This beam slides under a robot's wrist while a carriage slides along its underside, and it must stay light and stiff with 490 N hanging 1,274 mm past its last support. With the upper rails' seat as datum, two size 20 rails lie on top, 110 mm either side of centre, and two size 15 rails 56 mm below, 57 mm either side, all screwed every 60 mm. The upper rails run in 98 mm long blocks at ±126 mm, with 727 mm of travel each way. A stop nose 71 mm wide reaches 20 mm below datum on the centre line, a 50 mm belt returns there 48 to 51 mm below, two belts pass 12 mm above datum at ±55 mm, and each end takes a fork on two M12 screws, 82 mm either side and 15 mm down. The carriage grips the returning belt with a clamp 76 mm wide, which reaches up to 39 mm below datum; the ends of the other two belts are held on shoes that rest on the beam 4 mm above datum.

The beam also holds these, with x across and y along it from its middle. Near each end a stop in the trough takes two M8 screws at y = 888 mm, x = ±25 mm, and two 12 mm dowels at 869 mm, ±17 mm. A stop block underneath takes four M8 screws at 829 and 880 mm and two 12 mm dowels at 854.5 mm, all at ±55 mm. The cable chain's guides and shelves take M5 screws at 640 and 740 mm each way: the guides underneath at x = +107 mm, the shelves on the -x side face, 31 mm below datum. A 6 mm calibration pin enters that face at y = +126 mm, also 31 mm down. We need 150 a year.

Every feature except the holes runs lengthwise, so an extrusion gives trough, hollows and seats in one pass. Milling from plate could not reach the closed hollows, which run the whole 1,810 mm. The rail seats are then milled and the holes drilled.

The blocks and travel need 2 × (727 + 126 + 49) = 1,804 mm of rail, so the beam is 1,810 mm long. It is 244 mm wide and 60 mm high. A trough 74 mm wide takes the stop nose, and a recess underneath takes the returning belt, with a 12 mm web between them.

Four hollows bring the section to about 5,500 mm², or 27 kg. Walls are 10 mm under the rails, for their screw threads, and 5 mm at the sides. A solid rib between the hollows holds the end screws.

Stiffness governs: with about 1.87 × 10⁶ mm⁴ the load sags 490 × 1,274² × (1,274 + 252) / (3 × 70,000 × 1.87 × 10⁶) = 3.1 mm, counting the bend between the blocks, 252 mm apart, while the bending stress is only 490 × 1,274 / 60,500 = 10 MPa.

CAD program (FreeCAD, mm):

```python
"""Beam. x runs across it and y along it, from its middle; z points up from the wrist's flange, so that the upper rails' seat, the datum, lies at z = -159."""

import math
import FreeCAD as App
import Part
from FreeCAD import Vector

STROKE = 700  # of the beam under the wrist, and of the carriage on the beam
PITCH = {4: 0.7, 5: 0.8, 6: 1, 8: 1.25, 10: 1.5, 12: 1.75, 16: 2, 20: 2.5}
DRILL_POINT = 0.3  # of the diameter, at 118 degrees
X, Y, Z = Vector(1, 0, 0), Vector(0, 1, 0), Vector(0, 0, 1)


def spots(axis, level, points):
    """Points (u, v) on the plane across x, y or z at that level."""
    return [Vector(*{"x": (level, u, v), "y": (u, level, v), "z": (u, v, level)}[axis]) for u, v in points]


def grid(us, vs):
    return [(u, v) for u in us for v in vs]


def through_holes(points, way, d, depth):
    """Equal holes whose mouths look along way."""
    return [Part.makeCylinder(d / 2, depth + 2, p + way, -way) for p in points]


def blind_taps(points, way, m, depth):
    """Tapped holes that end in the drill's point."""
    d, drilled = round(m - PITCH[m] + 0.001, 1), depth + 3 * PITCH[m]
    cuts = []
    for p in points:
        thread = Part.makeCylinder(m / 2, depth + 1, p + way, -way)
        pilot = Part.makeCylinder(d / 2, drilled - depth, p - way * depth, -way)
        tip = Part.makeCone(d / 2, 0, DRILL_POINT * d, p - way * drilled, -way)
        cuts.append(thread.fuse([pilot, tip]))
    return cuts


# profile rails and their blocks; block: width and length
UPPER_GUIDE = {"height": 30, "screw": 5, "block": (44, 98)}
LOWER_GUIDE = {"screw": 4, "block": (34, 61.4)}
BOX_SOLE = -129
FOOT_Y = 126
RAIL_X = 110
LOW_RAIL_X = 57
CARRIAGE_BLOCK_Y = 50
BEAM_HALF, BEAM_END, BEAM_TOP, BEAM_SOLE, BELT_BED, RAIL_PITCH = 122, 905, BOX_SOLE - UPPER_GUIDE["height"], -215, -155, 60
BUFFER_NOSE = 33
BUFFER_STROKE = 25
FREE_RUN = 2
POST_HALF = 82
RAIL_END, LOW_RAIL_END = (math.ceil(STROKE + FREE_RUN + BUFFER_STROKE + y + guide["block"][1] / 2) + 2 for y, guide in ((FOOT_Y, UPPER_GUIDE), (CARRIAGE_BLOCK_Y, LOWER_GUIDE)))
STOP_BLOCK, STOP_BLOCK_Y = (136, 75, 42), STROKE + FREE_RUN + POST_HALF + BUFFER_NOSE
STOP_BLOCK_HOLES = grid((-55, 55), (12, 63))
STOP_BLOCK_DOWELS = grid((-55, 55), (STOP_BLOCK[1] / 2,))
TROUGH_HALF = 37
TROUGH_FLOOR = -184
BEAM_WEB = 12
BEAM_STOP_Y = 815
BEAM_STOP_HOLES = grid((-25, 25), (73,))
BEAM_STOP_DOWELS = grid((-17, 17), (54,))
GUIDE_Y = 690
GUIDE_SCREW_X = 107
PORT = (82, -174)


def rail_spots(end):
    count = int((end - 10) // RAIL_PITCH)
    return [RAIL_PITCH * k for k in range(-count, count + 1)]


def at_both_ends(points, y, level):
    return spots("z", level, [(u, side * (y + v)) for side in (-1, 1) for u, v in points])


RAIL_SCREWS = through_holes(spots("z", BEAM_TOP, grid((-RAIL_X, RAIL_X), rail_spots(RAIL_END))), Z, UPPER_GUIDE["screw"], 10)
LOW_RAIL_SCREWS = through_holes(spots("z", BEAM_SOLE, grid((-LOW_RAIL_X, LOW_RAIL_X), rail_spots(LOW_RAIL_END))), -Z, LOWER_GUIDE["screw"], 10)
STOP_SEATS = []
for level, wall, y, bolts, pins in ((BEAM_SOLE, 10, STOP_BLOCK_Y, STOP_BLOCK_HOLES, STOP_BLOCK_DOWELS),
                                    (TROUGH_FLOOR - BEAM_WEB, BEAM_WEB, BEAM_STOP_Y, BEAM_STOP_HOLES, BEAM_STOP_DOWELS)):
    STOP_SEATS += through_holes(at_both_ends(bolts, y, level), -Z, 8, wall)
    STOP_SEATS += through_holes(at_both_ends(pins, y, level), -Z, 12, wall)
GUIDE_SCREWS = through_holes(spots("z", BEAM_SOLE, grid((GUIDE_SCREW_X,), [s * GUIDE_Y + y for s in (-1, 1) for y in (-50, 50)])), -Z, 5, 8)
SHELF_Z = -190
SHELF_SCREWS = through_holes(spots("x", -BEAM_HALF, grid([s * GUIDE_Y + y for s in (-1, 1) for y in (-50, 50)], (SHELF_Z,))), -X, 5, 5)
# A reamed hole that lines up with its fellow in the next link when the axis stands at zero; the calibration pin enters both.
ZERO_7 = through_holes(spots("x", -BEAM_HALF, [(FOOT_Y, SHELF_Z)]), -X, 6, 5)
BEAM_PORTS = [cut for s in (-1, 1) for cut in blind_taps(spots("y", s * BEAM_END, grid((-PORT[0], PORT[0]), (PORT[1],))), Y * s, 12, 27)]
BEAM_HOLES = RAIL_SCREWS + LOW_RAIL_SCREWS + STOP_SEATS + GUIDE_SCREWS + SHELF_SCREWS + ZERO_7


def beam_section():
    """The extrusion's outline and hollows in x and z."""
    half = [(TROUGH_HALF, TROUGH_FLOOR), (TROUGH_HALF, BELT_BED), (73, BELT_BED), (73, -162), (94, -162), (94, BEAM_TOP), (BEAM_HALF, BEAM_TOP), (BEAM_HALF, BEAM_SOLE), (42, BEAM_SOLE), (42, TROUGH_FLOOR - BEAM_WEB)]
    outline = half + [(-x, z) for x, z in reversed(half)]
    inner = [(43, -161), (67, -161), (67, -167), (71, -171), (71, -181), (79, -189), (79, -210), (70, -210), (70, -205), (47, -205), (47, -191), (43, -191)]
    outer = [(93, -169), (117, -169), (117, -207), (85, -207), (85, -189), (93, -181)]
    return outline, [[(s * x, z) for x, z in hollow] for hollow in (inner, outer) for s in (-1, 1)]


def extruded(corners):
    """The prism over corners (x, z), as long as the beam."""
    points = [Vector(x, -BEAM_END, z) for x, z in corners]
    return Part.Face(Part.makePolygon(points + points[:1])).extrude(Vector(0, 2 * BEAM_END, 0))


outline, hollows = beam_section()
beam = extruded(outline).cut([extruded(h) for h in hollows])
beam = beam.cut(BEAM_HOLES + BEAM_PORTS)

result = beam
Part.show(result)
```
